- Job: protect a robot's cable harness where it rises through the turning base joint.
- The harness has eight lines within a Ø36 circle. It twists up to 170° each way and rubs as it does.
- The liner sits in a fixed upright steel tube, bore 52 mm, 168 mm long. Datum: the tube's lower end.
- Tube and liner are pushed up together from below, through a lip seal for a Ø60 shaft.
- A cable guide with a Ø36 eye and a Ø54 rim turns above, its underside at 175 mm.
- It must be replaceable without tools of its own.
- Dry inside, with some grease nearby.
- 200 a year.

The harness needs a smooth, slippery wall and rounded-off mouths, and the liner must not drop through the tube. Acetal slides well against cable jackets and turns cleanly from hollow rod; 200 pieces do not justify a mould.

The body is Ø51.5, which slips into the 52 mm tube, and its 46 mm bore leaves 5 mm all round the Ø36 bundle. A collar at the top, Ø58 and 5 mm high, rests on the tube's end and carries the liner, so it needs no screw or glue. Ø58 also passes the Ø60 seal when the tube goes in from below.

The collar ends at 173 mm, 2 mm under the guide, whose rim overlaps it and keeps the liner from climbing out. At the bottom the liner stands 2 mm out of the tube, so the cables never touch the steel edge. Both mouths are chamfered inside, 2 mm above and 1.5 mm below.

CAD program (CadQuery, mm):

```python
"""Tube liner."""

import cadquery as cq

LEAD = 0.5  # chamfer at seats and spigots

TUBE_BORE = 52
TUBE_LENGTH = 168
LINER_BORE = 46
TUBE_LINER = [
    (LINER_BORE / 2, -2),
    ((TUBE_BORE - 0.5) / 2, -2),
    ((TUBE_BORE - 0.5) / 2, TUBE_LENGTH),
    (58 / 2, TUBE_LENGTH),
    (58 / 2, TUBE_LENGTH + 5),
    (LINER_BORE / 2, TUBE_LENGTH + 5),
]

body = cq.Workplane("XZ").polyline(TUBE_LINER).close().revolve(360, (0, 0), (0, 1))
body = body.faces("<Z").edges(cq.selectors.RadiusNthSelector(0)).chamfer(1.5)
body = body.faces("<Z").edges(cq.selectors.RadiusNthSelector(-1)).chamfer(LEAD)
body = body.faces(">Z").edges(cq.selectors.RadiusNthSelector(-1)).chamfer(LEAD)
body = body.faces(">Z").edges(cq.selectors.RadiusNthSelector(0)).chamfer(2)

result = body
```
